A plug-in supply's steel case has to touch the sheet roof of its bay, to earth the case and keep interference in. Please design the contact.

Measure z from the underside of the cover, which is 0.8 thick, x from its middle and y back from its front edge. The bay's roof lies about z 1.3. The cover has four slots, each 5.4 wide, at x ±4.6 and ±12.6, from y 42.5 to 55. Behind them are holes for two 2 mm rivets at (±8.7, 61). Under the cover, the space free of insulating film is x ±16 and ends at y 65.5.

The module enters the bay rear end first and is pulled out forwards, so nothing may snag either way. The contact must recover after each swap. Ambient reaches 55 °C. Quantity: 50,000 a year.

Four slots suggest four independent fingers, so each finds the roof even if the sheet is uneven. They grow from one common back, which two rivets hold under the cover.

The material is 0.2 mm stainless 301 spring strip, cut and bent in a progressive die. Fingers 4.6 wide leave 0.4 on each side in the slots.

The fingers are rooted at the rear, the end that enters first, so the bay's edge rides up a slope. Their free tips dip back below the cover's outer face, so nothing hooks on the way out.

Free, the crowns stand about 2.1 above the cover; the roof presses them down about 1.6. Taken as fixed at the back's edge, 8.9 from the crown, a finger sees 1.5 × 193,000 × 0.2 × 1.6/8.9² = 1,170 MPa. Only a very hard temper recovers from that. Bends of 1.5 inside radius suit such strip, and the slits between the fingers have rounded ends.

The model, in OpenSCAD:

```openscad
// Top spring. z = 0 is the cover's underside.

$fn = 96;

eps = 0.01;

RIVET_SINK = [3.4, 2.1, 120];
SPRING_T = 0.2;
FINGER_XS = [-12.6, -4.6, 4.6, 12.6];
FINGER_W = 4.6;
FINGER_SLOT = [5.4, 42.5, 55];
SPRING_RIVETS = [for (x = [-8.7, 8.7]) [x, 61]];

function normal(a, b) = [a.y - b.y, b.x - a.x] / norm(b - a);

// Arc around the bend at p, between the normals m and n; side is 1 for left, -1 for right
function bend(p, m, n, t, r, side) =
    let (
        turn = atan2(cross(m, n), m * n),
        s = sign(turn),
        centre = p + s * (m + n) * (r + t / 2) / (1 + m * n),
        radius = r + t / 2 - s * side * t / 2,
        start = atan2(m.y, m.x),
        steps = ceil(abs(turn) / 360 * $fn)
    )
    [for (j = [0 : steps])
        let (a = start + turn * j / steps)
        centre - s * radius * [cos(a), sin(a)]];

// One side of the strip, from its first end to its last
function edge(points, t, r, side) =
    let (
        last = len(points) - 1,
        normals = [for (i = [0 : last - 1]) normal(points[i], points[i + 1])]
    )
    concat(
        [points[0] + side * t / 2 * normals[0]],
        [for (i = [1 : last - 1])
            each bend(points[i], normals[i - 1], normals[i], t, r, side)],
        [points[last] + side * t / 2 * normals[last - 1]]
    );

// A strip bent along its centre line (y, z), with inside radius r.
module strip(points, t, r, width) {
    left = edge(points, t, r, 1);
    right = edge(points, t, r, -1);

    rotate([90, 0, 90])
        linear_extrude(width, center = true)
            polygon(concat(left, [for (i = [len(right) - 1 : -1 : 0]) right[i]]));
}

// Fingers bent along path (y, z) from a common back that reaches to y = back.
module earthing_spring(path, xs, width, back) {
    difference() {
        strip(path, SPRING_T, 1.5, 2 * xs[len(xs) - 1] + width);
        for (i = [0 : len(xs) - 2]) {
            a = xs[i];
            b = xs[i + 1];
            translate([(a + b) / 2, back / 2, 0])
                linear_extrude(10, center = true)
                    offset(r = 0.25) offset(delta = -0.25)
                        square([b - a - width, back], center = true);
        }
    }
}

y0 = FINGER_SLOT[1];
y1 = FINGER_SLOT[2];
z = -SPRING_T / 2;

difference() {
    earthing_spring(
        [[y1 + 9.5, z], [y1 - 0.4, z], [y0 + 5.6, 3], [y0 + 0.3, 0.1]],
        FINGER_XS, FINGER_W, y1 + 2
    );

    // Rivet holes
    for (p = SPRING_RIVETS)
        translate([p.x, p.y, -SPRING_T - eps])
            cylinder(d = RIVET_SINK[1], h = SPRING_T + 2 * eps);
}
```
